A trailer's handbrake lever, 28 mm wide, passes up through a slot in a flat steel deck on the drawbar. We want a guard that keeps a hand coming from the side away from the place where lever and slot meet while the brake is on. The lever's pivot is 70.8 mm below the deck's top, and with the brake on the lever leans 14 degrees rearward; a harder pull takes it on to 36 degrees, where the slot's rear end stops it. The slot's edge is 2 mm outside the lever; the guard stands on the deck, 4 mm outside the lever, and may never touch it. A hand that slips may push the guard sideways at its top with 400 N. It is out in all weathers, and 300 a year are required.

Only the side of the lever needs covering, so a flat upright plate is enough. I cut it by laser from S235 and weld its lower edge to the deck. Bare S235 would rust out there, so guard and deck are zinc-coated together after welding.

The plate stands on a straight foot 118 mm long, from 76 mm behind the pivot to 42 mm ahead of it. Before its corners are rounded, its main part rises to 78 mm at the rear, the way the lever leans, and to 62 mm at the front. This part ends 44 mm behind the pivot, and from there a toe 24 mm high runs on to the foot's rear end.

The main part covers the lever at 14 degrees, and the toe is there for the harder pull. At 36 degrees the lever crosses the deck 34 to 69 mm behind the pivot. Without the toe the last 25 mm of that would lie bare, and a finger could be caught against the slot's end. The toe reaches 7 mm past that end and is higher than a finger is thick. It can't be much higher: the bolt of the overrun damper goes in from this side, 53 mm behind the pivot and 37 mm above the deck, and its head passes 4 mm over the toe. The slack breakaway cable can lie across it too. The toe stops a hand that slides in along the deck, but not fingers hooked down over it, so the other hand must stay off the deck while the brake is pulled.

The sideways push sets the thickness. I count only the 86 mm of foot under the main part, as the low toe helps little. At 3.42 mm this sees 400 x 78 / 168 = 186 MPa, under the 235 MPa yield, and the top gives about 1.1 mm, so it stays clear of the lever. A 2.66 mm plate would reach 308 MPa and stay bent, so I keep 3.42 mm.

Hands come near this piece by design. Its upper corners are therefore rounded to 14 and 25 mm and the toe's to 12 mm, and it is tumbled to take off the laser's sharp edges.

The model, in FreeCAD:

```python
"""Lever guard, drawn lying flat: x runs forward from the pivot, y up from the deck's top."""

import FreeCAD as App
import Part
from FreeCAD import Vector

RAIL_T = 3.42

# a third number rounds that corner
# the low toe at the rear covers the slot's end, and lets the damper's bolt pass over it
points = [(-76, 0), (42, 0), (42, 62, 25), (-44, 78, 14), (-44, 24, 5), (-76, 24, 12)]

corners = [Vector(p[0], p[1], 0) for p in points]
outline = Part.Face(Part.makePolygon(corners + corners[:1]))
guard = outline.extrude(Vector(0, 0, RAIL_T))

for p in points:
    if len(p) > 2:
        middle = Vector(p[0], p[1], RAIL_T / 2)
        upright = [e for e in guard.Edges if e.CenterOfMass.distanceToPoint(middle) < 1e-3]
        guard = guard.makeFillet(p[2], upright)

result = guard
Part.show(result)
```
